Design the blade for a crop sprayer's clockwise rotors, seen from above. Two blades make a rotor, and each swings on its own upright pivot so that the craft can be packed.

Datum: the pivot, 32 mm out from the rotor's axis.
- The pivot is a 9.8 mm steel sleeve. The washers above and below leave 11.5 mm of height.
- The hub's central block stands 17 mm inboard of the pivot. The blade must turn 90 degrees either way past it.
- An O-ring, 18 mm inside with a 3.5 mm cord, lies on the root under the upper washer and gives friction.
- The nearest rotor of the same size has its axis 1,019 mm away.
- Each blade lifts 54 N at 2,600 rpm, for 2.3 N m of drive torque, and about 110 N at 3,700 rpm.
- Heat to 55 °C, and constant wetting.
- 800 a year, with equal weight from blade to blade.

Repeatable weight at 800 a year points to moulding, and 30% glass-filled nylon gives the stiffness. The tip lies 418 mm from the pivot, a 450 mm rotor radius, which leaves 119 mm to the next rotor's circle. The blade is widest near the root, 69 mm in plan, and flattens from about 21 degrees there to about 6 degrees at the tip.

Spin governs the root. About 0.1 kg centred 0.19 m from the axis pulls with 2.9 kN at 3,700 rpm. The eye is 32 mm across and 5.8 mm thick, with a 17.4 mm boss, 11.3 mm high, round its 10 mm bore. That leaves 168 mm² beside the bore, or 17 MPa. The O-ring fits round the boss, and the eye clears the hub's block by 1 mm when turned.

The blade rises about 13 mm toward its tip, so its spin bends the neck against the lift. The root has 2 degrees of draft, and the trailing edge stays at least 1 mm thick so that it fills.

CAD program (CadQuery, mm):

```python
"""Blade CW."""

import math
import cadquery as cq

PIVOT_X = 32
BUSH_D = 10
ROOT_R, ROOT_H, NECK_Y, NECK_X, NECK_H, BLADE_DRAFT = 16, 11.3, 13.5, 20.5, 5.8, 2  # the solid eye bears 2.9 kN at 3,700 rpm with 17 MPa on its net section and 47 at the bore
ROOT_X = 1
ROOT_BOSS = 17.4
BLADE_ROWS = [(52, 13.2, 0, -13.2, 0, 5.6, 5.4), (62, 14.5, 0.8, -16.5, -0.8, 5.6, 4.6), (75, 17, 3.5, -24, -6, 5.5, 3.4),
              (90, 20, 6.5, -35, -12, 5.3, 2), (106, 22, 8.5, -47, -18, 5, 1.6), (150, 23, 10.5, -43, -11.5, 4.9, 1.6),
              (200, 23, 12, -37, -4, 4.8, 1.6), (260, 21, 12.5, -31, 2, 4.7, 1.4), (320, 19, 13, -25, 6, 4.3, 1.2),
              (380, 15, 13.5, -20, 9, 3.3, 1), (425, 10, 14, -16, 11, 2.1, 1), (450, -1, 14, -13, 12.8, 1.5, 1)]
BLADE_CORNER, BLADE_CAMBER = 4, 0.055  # a rotor's two blades together give 11 kg of thrust at 2,600 rpm, 22 kg at 3,700


def polar(r, angle):
    return r * math.cos(math.radians(angle)), r * math.sin(math.radians(angle))


def blade_line(row, hand, side):
    """Points from the leading to the trailing edge: side 1 is the upper face, -1 the lower, 0 the camber line."""
    r, ly, lz, ty, tz, thick, edge = row
    camber = BLADE_CAMBER * (ly - ty) * min(1, (r - BLADE_ROWS[0][0]) / 50)
    points = []
    for t in (0, 0.08, 0.25, 0.5, 0.75, 1):
        u = t ** 0.6
        half = edge / 2 + (thick - edge) / 2 * 4 * u * (1 - u)
        points.append((r - PIVOT_X, hand * (ly + (ty - ly) * t), lz + (tz - lz) * t + camber * 4 * t * (1 - t) + side * half))
    return points


def blade_curve(row, hand, side):
    return cq.Edge.makeSpline([cq.Vector(*p) for p in blade_line(row, hand, side)], parameters=[0, 0.14, 0.32, 0.55, 0.78, 1])


def blade_loft(sections):
    """The trailing edge has a corner at the widest chord, so the blade is two lofts."""
    return [cq.Solid.makeLoft(sections[:BLADE_CORNER + 1]), cq.Solid.makeLoft(sections[BLADE_CORNER:])]


hand = -1

sections = []
for row in BLADE_ROWS:
    upper, lower = blade_curve(row, hand, 1), blade_curve(row, hand, -1)
    sections.append(cq.Wire.assembleEdges([
        upper,
        cq.Edge.makeLine(upper.endPoint(), lower.endPoint()),
        lower,
        cq.Edge.makeLine(lower.startPoint(), upper.startPoint()),
    ]))

x, y = polar(ROOT_R, 85)
root = (
    cq.Sketch()
    .push([(ROOT_X, 0)])
    .circle(ROOT_R)
    .reset()
    .polygon([(ROOT_X + x, -y), (NECK_X, -NECK_Y), (NECK_X, NECK_Y), (ROOT_X + x, y), (ROOT_X + x, -y)])
    .clean()
)
part = cq.Workplane("XY").placeSketch(root).extrude(NECK_H / 2, both=True, taper=BLADE_DRAFT)
part = part.union(cq.Workplane("XY").circle(ROOT_BOSS / 2).extrude(ROOT_H / 2, both=True, taper=BLADE_DRAFT))
for piece in blade_loft(sections):
    part = part.union(cq.Workplane(obj=piece))
part = part.cut(cq.Workplane("XY").circle(BUSH_D / 2).extrude(ROOT_H, both=True))

result = part
```
